Design the removable panel over the service opening of an electrical cabinet. One fitter takes it off, often with the earth lead still connected.

Datum: the centre of the opening, seen from outside, y up. The opening is 560 × 660 mm in a 2 mm wall. The wall has M4 nuts at x = ±290, y = 0 and ±297. Slots at x = ±290 from y = 225 to 256 receive two hooks, which will be welded to your panel's back and carry it while the screws go in. A bow handle with M5 threads 120 mm apart goes on the outside, and an earth stud on the inside at (225, -240). The panel must cover the slots. It sees indoor dust and hands; 300 a year.

A flat sheet is enough, since six screws hold it against the wall and none is more than 297 mm from the next along a side. I laser-cut it from 2 mm DC01, 600 × 700 mm. It laps the opening by 20 mm all round, which covers the hook slots and puts the screws 10 mm in from the edge. The corners have a 6 mm radius.

It weighs 0.6 × 0.7 × 0.002 × 7,850 = 6.6 kg, light enough for one person. The handle's holes are 120 mm above the centre, so the panel hangs upright from the hand and the hooks find their slots. The screw holes are Ø4.5. Edges are broken on both faces, because the fitter grips them, and it is coated after the hooks and stud are welded on. The stud is masked for this, since paint on its thread or seat would insulate the earth lead from the panel.

The model, in OpenSCAD:

```openscad
// Service panel.

$fn = 96;

CLEAR_M4 = 4.5;
CLEAR_M5 = 5.5;
SHEET = 2;
DOOR = [560, 660];
DOOR_LAP = 20;
HANDLE_Y = 120;
HANDLE = [120, 40, 10];

length = DOOR[0] + 2 * DOOR_LAP;
width = DOOR[1] + 2 * DOOR_LAP;
r = 6;
eps = 0.5;

module rectangle_rounded(l, w, r) {
    offset(r)
        square([l - 2 * r, w - 2 * r], center = true);
}

module hole(d) {
    translate([0, 0, -eps])
        cylinder(d = d, h = SHEET + 2 * eps);
}

module door_holes() {
    for (i = [-1, 1], k = [-1, 0, 1])
        translate([i * (DOOR[0] + DOOR_LAP) / 2, k * DOOR[1] * 0.45, 0])
            hole(CLEAR_M4);
}

module handle_holes() {
    for (s = [-1, 1])
        translate([s * HANDLE[0] / 2, HANDLE_Y, 0])
            hole(CLEAR_M5);
}

difference() {
    linear_extrude(SHEET)
        rectangle_rounded(length, width, r);
    door_holes();
    handle_holes();
}
```
